A video transmitter in a quadcopter's rear bay runs hot, and this part carries its heat out through the belly. It lies on a 2 mm plate with two triangular windows. Measured from the bay's centre, each window's long side is 26 mm long and 1.5 mm off the centre line, and its tip is 14 mm out; these sizes run to sharp corners, which are then rounded to 1.4 mm. The transmitter, up to 33.5 x 33.5 mm, sits on top; M2 screws from below hold it on a 25.5 or a 20 mm square about the same centre. The bay is 35 mm wide, and what goes on top needs the height, so keep this part under 3 mm above the plate. Air moves past the belly in flight. Make 1,500 a year.

Heat has to spread from the transmitter and leave through two small openings. A base 31 mm square and 2.5 mm thick lies under the transmitter, all but a rim of 1.25 mm on the largest, and 20 pins reach down through the windows.

Each pin is 1 x 2.4 mm and 3.5 mm long, so it passes the 2 mm plate and stands 1.5 mm out in the moving air. The pins' sides add 20 × 6.8 × 3.5 = 476 mm² to about 314 mm² of open window, 2.5 times the bare surface. Rows of four, three, two and one follow the triangles. The gaps of 1.6 mm let air and a small cutter through.

Both screw patterns are drilled 2.2 mm, so the screws pass freely and draw the transmitter down on the base. I mill it from 6061-T6, which conducts well and cuts cleanly, and anodise it.

The part in CadQuery (millimetres):

```python
"""Heat sink, pins down; z = 0 is the plate's top. The screws pass it freely into the transmitter, which they draw down on it."""

import cadquery as cq

SMALL_STACK_PITCH = 20
BAY_PITCH = 25.5
M2_HOLE = 2.2
SINK_W, SINK_T, FIN_H, FIN_W, FIN_GAP, FIN_L, FIN_ROWS = 31, 2.5, 3.5, 1, 1.6, 2.4, 4
SIDES = (1, -1)


def pairs(x, *ys):
    return [(side * x, y) for y in ys for side in SIDES]


def square(pitch, y=0):
    return pairs(pitch / 2, y - pitch / 2, y + pitch / 2)


def bay_holes(y=0):
    return [*square(BAY_PITCH, y), *square(SMALL_STACK_PITCH, y)]


def fins():
    """Middles of the pin fins, which stand in the plate's two windows."""
    return [(side * (2.6 + row * (FIN_W + FIN_GAP)), (k - (FIN_ROWS - row - 1) / 2) * (FIN_L + FIN_GAP)) for side in SIDES for row in range(FIN_ROWS) for k in range(FIN_ROWS - row)]


sink = (
    cq.Workplane("XY")
    .box(SINK_W, SINK_W, SINK_T, centered=(True, True, False))
    .edges("|Z")
    .fillet(2.7)
    .faces(">Z")
    .workplane(origin=(0, 0, SINK_T))
    .pushPoints(bay_holes())
    .hole(M2_HOLE)
)
sink = sink.union(cq.Workplane("XY").pushPoints(fins()).rect(FIN_W, FIN_L).extrude(-FIN_H))

result = sink
```
